Belly plate of a 4 kg survey quadcopter. It carries the legs, arm hinges, electronics and camera over wet grass. 120 a year. Sizes in mm from the body's centre, nose at −y.

- Hull skirt around it: half-widths 48.2 (nose, y −144.2), 54.2 (flanks), 61.2 (tail, y 162.2); tail corners bevelled 21 × 27. Diagonal stubs 30.4 wide; along them the skirt ends at radius 124, and the hinges' feet, which the plate carries, at 143.
- M3 screws from below: (±59.4,±59.4), (±35,−123), (±46,127), (0,−68), (±25,141), (±43,141), (±22.5,34.5), (±22.5,79.5); legs (±5,−62), (±60.7,51.7), (±52.1,56.7).
- Hinges, M2.5: radii 114.5 and 136, 12.3 either side of each diagonal.
- M3 threads needed for camera dampers (±26,−17), (±26,66) and hatch (±31,114).
- Ways for a 44 × 26 receiver (0,114), 10 mm plug hole (33,14), buzzer sound (28,−95), 6.35 antenna thread (−51,108), camera-screw key (0,15), and cooling air (0,57).
- A leg pushes with up to 950 N in the plate's plane.

The large forces lie in the plate's own plane, so a flat sheet suits: 1.5 mm 6061-T6, laser-cut and left bare, since the alloy stands wet grass. At each leg three M3 screws share 950 N, which is 950 / (3 × 3 × 1.5) = 70 MPa of bearing pressure.

The outline stays 0.2 mm inside the hull's skirt. Holes are 3.4 mm for M3 and 2.9 mm for M2.5, to take up scatter between the many neighbours. Sheet this thin holds only three turns of an M3 thread, so the dampers and hatch get clinch nuts in drilled 4.2 mm holes.

The receiver passes a 50 × 32 mm opening with 3 mm to spare on every side. Four slots of 30 × 4 mm let air in under the power board from below, where rain doesn't fall in. A 12 mm hole admits the camera key, and a 6 mm one lets out the buzzer's sound.

CAD program (build123d, mm):

```python
"""Bottom plate. Lies inside the hull's skirt."""

from math import cos, radians, sin, sqrt
from build123d import *

SHEET = 1.5
AZIMUTHS = (315, 45, 135, 225)  # arms 1 to 4
STUB_END = 143
HULL_PLAN = dict(nose_x=50, nose_y=-146, nose_r=12, flank=56, stub=17, tail_x=63, tail_y=164)
TAIL_BEVEL = (22, 28)
HULL_WALL = 1.8
PLAY = 0.2
M3_CLEAR, M25_CLEAR, CLINCH_HOLE = 3.4, 2.9, 4.2
GROMMET_HOLE = 10  # passes an SMA or JST-GH plug; the slit grommet follows it
STUB_POST_R = 84
NOSE_POST, TAIL_POST = (35, -123), (46, 127)
KEEL_POST = (0, -68)  # over the front leg
HATCH_WAY = (50, 32)
HATCH_Y = 114
HATCH_SCREW_X = 31
VENT_ROWS, VENT = (42, 51, 60, 69), (30, 4)  # under the power board
PIVOT_R = 155
FORK_SCREWS = [(x, y) for x in (-40.5, -19) for y in (-12.3, 12.3)]
REAR_LEG_AZIMUTH = 60
LEG_SCREWS = [(-6, -5), (-6, 5)]
MAST_X = 34
MAST_Y = 141
MAST_SCREW_X = 9
SMA_D = 6.35
CAMERA_GROMMET = (33, 14)
POWER_Y = 57
POWER_HOLES = 45
LINK_AT = (-51, 108)
BUZZER_AT = (28, -95)
BUZZER_HOLE = 6
DAMPERS = [(x, y) for x in (-26, 26) for y in (-17, 66)]
CAMERA_SCREW_Y = 15


def turned(x, y, angle):
    a = radians(angle)
    return x * cos(a) - y * sin(a), x * sin(a) + y * cos(a)


def both_sides(x, y):
    return [(x, y), (-x, y)]


STUB_POSTS = [turned(STUB_POST_R, 0, a) for a in AZIMUTHS]
HULL_POSTS = both_sides(*NOSE_POST) + both_sides(*TAIL_POST)
DECK_POSTS = STUB_POSTS + HULL_POSTS + [KEEL_POST]
FORK_HOLES = [turned(PIVOT_R + x, y, a) for a in AZIMUTHS for x, y in FORK_SCREWS]
LEG_TOPS = [(KEEL_POST, 270), (STUB_POSTS[1], REAR_LEG_AZIMUTH), (STUB_POSTS[2], 180 - REAR_LEG_AZIMUTH)]
LEG_HOLES = [(x + dx, y + dy) for (x, y), a in LEG_TOPS for dx, dy in (turned(*p, a) for p in LEG_SCREWS)]
MAST_HOLES = [(x + dx, y) for x, y in both_sides(MAST_X, MAST_Y) for dx in (-MAST_SCREW_X, MAST_SCREW_X)]
POSTS = DECK_POSTS + MAST_HOLES  # each mast foot is screwed through the deck into two standoffs
HATCH_HOLES = both_sides(HATCH_SCREW_X, HATCH_Y)
POWER_POSTS = [p for side in (-1, 1) for p in both_sides(POWER_HOLES / 2, POWER_Y + side * POWER_HOLES / 2)]


def rounded(corners):
    """A polygon through (x, y) or (x, y, corner radius)."""
    with BuildSketch() as outline:
        Polygon(*[c[:2] for c in corners], align=None)
        for x, y, *radius in corners:
            if radius:
                fillet(outline.vertices().sort_by_distance((x, y, 0))[0], radius[0])
    return outline.sketch


def symmetric(half):
    """The corners on +x, then their mirror images."""
    return half + [(-x, *rest) for x, *rest in reversed(half)]


def body_plan(nose_x, nose_y, nose_r, flank, stub, tail_x, tail_y, end=STUB_END, inset=0):
    """Nose, four stubs and tail, seen from above."""
    nose_x, flank, stub, tail_x = nose_x - inset, flank - inset, stub - inset, tail_x - inset
    nose_y, tail_y, skew = nose_y + inset, tail_y - inset, stub * sqrt(2)
    return rounded(symmetric([
        (nose_x, nose_y, nose_r - inset), (nose_x, -nose_x - skew, 6 + inset),
        turned(end, -stub, -45), turned(end, stub, -45), (flank, skew - flank, 4 + inset),
        (flank, flank - skew, 4 + inset), turned(end, -stub, 45), turned(end, stub, 45),
        (tail_x, tail_x + skew, 3 + inset), (tail_x, tail_y - TAIL_BEVEL[1] + inset * 0.65, 12 - inset),
        (tail_x - TAIL_BEVEL[0] + inset * 0.5, tail_y, 12 - inset)]))


with BuildPart() as plate:
    extrude(body_plan(**HULL_PLAN, inset=HULL_WALL + PLAY), SHEET)
    with BuildSketch():
        with Locations(*[(0, y) for y in VENT_ROWS]):
            SlotOverall(*VENT)
        with Locations((0, HATCH_Y)):
            RectangleRounded(*HATCH_WAY, 3)
    extrude(amount=SHEET, mode=Mode.SUBTRACT)
    for places, d in ((POSTS + LEG_HOLES + POWER_POSTS, M3_CLEAR), (FORK_HOLES, M25_CLEAR), (DAMPERS + HATCH_HOLES, CLINCH_HOLE),
                      ([CAMERA_GROMMET], GROMMET_HOLE), ([BUZZER_AT], BUZZER_HOLE), ([LINK_AT], SMA_D + PLAY),
                      ([(0, CAMERA_SCREW_Y)], 12)):  # the last lets a key reach the camera screw
        with Locations(*places):
            Hole(d / 2)

result = plate.part
```
